- Job: covers the resolver and its wiring at the rear of a servo motor and keeps out dust and splashes (IP64).
- All heights are from the rear shield's end face.
- The shield's opening is 100 square, clipped by a 120 circle. Its rim is 108 square, clipped by a 129 circle.
- Four M4 x 12 cap screws on radius 57.5 at 45° go into threads 10 deep, in bosses 10 wide that reach into the opening's corners to radius 52.5.
- A foam gasket, 2.5 thick, lies on the rim, passes inside the screws and is to be held at 1.7.
- Inside, a fixed cable loop reaches a height of 8.5 and a turning bolt head 7.
- The cover must be earthed to the shield.
- No load but handling; 3,000 a year.

This is a shallow, thin-walled lid with nothing that needs machining, so I die-cast it in A380 with its holes cored. All draft lies along one axis and the die needs no slides.

The cover is 10.5 high with a 3 mm roof. Over the 1.7 mm gasket gap the roof's inner face sits at 9.2, which clears the cable loop by 0.7. That is small, but the loop doesn't move.

Beside each screw a stop stands 1.7 below the rim. The screws clamp metal on metal there, which sets the foam's squeeze and makes the earth contact once the paint is masked. The screw heads sit in pockets 3.5 above the rim, below the outer face, and leave 6.8 mm of screw in the shield. Four tabs reach 2.3 mm into the opening and guide the cover into place.

CAD program (CadQuery, mm):

```python
"""Sensor cover. Z = 0 is the cover's own rim, 1.7 above the shield's end face; Z points away from the motor."""

import math
import cadquery as cq

COVER_H = 10.5
GASKET_GAP = 1.7
COVER_W = 108
COVER_D = 129
COVER_WALL = 3
COVER_SCREW_R = 57.5
ROOM_W = 100
ROOM_D = 120
CLEARANCE = {3: 3.4, 4: 4.5, 5: 5.5, 6: 6.6}


def tan(degrees):
    return math.tan(math.radians(degrees))


def rounded_rectangles(r, length, width, corner):
    """Four rounded rectangles on the diagonals, lying along them."""
    return cq.Sketch().parray(r, 45, 360, 4).rect(length, width).reset().vertices().fillet(corner).reset()


def clipped_square(width, d, boss=0, z=0):
    """The outline of the sensor cover and of the room under it: a square cut by a circle, less the screw bosses."""
    sketch = cq.Sketch().rect(width, width).circle(d / 2, mode="i").reset().vertices().fillet(8).reset()
    if boss:
        def at_boss(v):
            p = v.Center()
            return abs(p.Length - d / 2) < 1e-4 and abs(abs(p.x) - abs(p.y)) < 1.5 * boss

        bosses = rounded_rectangles(COVER_SCREW_R + 5, 10 + 2 * boss, 2 * boss, boss - 1)
        sketch = sketch.face(bosses, mode="s").reset().vertices().filter(at_boss).fillet(1.5).reset()
    return sketch.moved(cq.Location(cq.Vector(0, 0, z)))


COVER_SEAT = 3.5  # the screw heads bear this far above the rim


def make_sensor_cover():
    lean, room = COVER_H * tan(2), COVER_H - COVER_WALL
    cover = (
        cq.Workplane("XY")
        .placeSketch(
            clipped_square(COVER_W, COVER_D),
            clipped_square(COVER_W - 2 * lean, COVER_D - 2 * lean, z=COVER_H),
        )
        .loft(ruled=True)
        .faces(">Z").edges().fillet(1.5)
    )
    hollow = (
        cq.Workplane("XY")
        .placeSketch(
            clipped_square(ROOM_W + 1, ROOM_D + 1, 6.5),
            clipped_square(ROOM_W, ROOM_D, 7, room),
        )
        .loft(ruled=True)
        .faces(">Z").edges().fillet(1)
    )
    # four ribs, whose tabs guide it into the shield
    draft = (room + 1) * tan(3)
    rib = (
        cq.Workplane("XY")
        .rect(5.9, 8)
        .workplane(offset=room + 1)
        .rect(5.9 + 2 * draft, 8 + 2 * draft)
        .loft(ruled=True)
        .val()
    )
    ribs = (
        cq.Workplane("XY")
        .polarArray(ROOM_W / 2 - 0.85, 0, 360, 4)
        .eachpoint(lambda loc: rib.moved(loc))
    )
    tabs = (
        cq.Workplane("XY").workplane(invert=True)
        .polarArray(ROOM_W / 2 - 2.1, 0, 360, 4)
        .rect(3.4, 8)
        .extrude(GASKET_GAP + 2.3, taper=5)
    )
    # a stop beside each screw
    stops = (
        cq.Workplane("XY").workplane(invert=True)
        .placeSketch(rounded_rectangles(COVER_SCREW_R + 4.55, 4.3, CLEARANCE[4] - 0.2, 0.5))
        .extrude(GASKET_GAP, taper=3)
    )
    cover = cover.cut(hollow).union(ribs).union(tabs).union(stops)

    # cored, with draft
    shank = cq.Solid.makeCone(CLEARANCE[4] / 2, CLEARANCE[4] / 2 + 0.25, COVER_SEAT)
    head = cq.Solid.makeCone(3.8, 4.3, COVER_H - COVER_SEAT, pnt=cq.Vector(0, 0, COVER_SEAT))
    screws = cq.Workplane("XY").polarArray(COVER_SCREW_R, 45, 360, 4)
    for core in (shank, head):
        cover = cover.cut(screws.eachpoint(lambda loc: core.moved(loc)))
    return cover


result = make_sensor_cover()
```
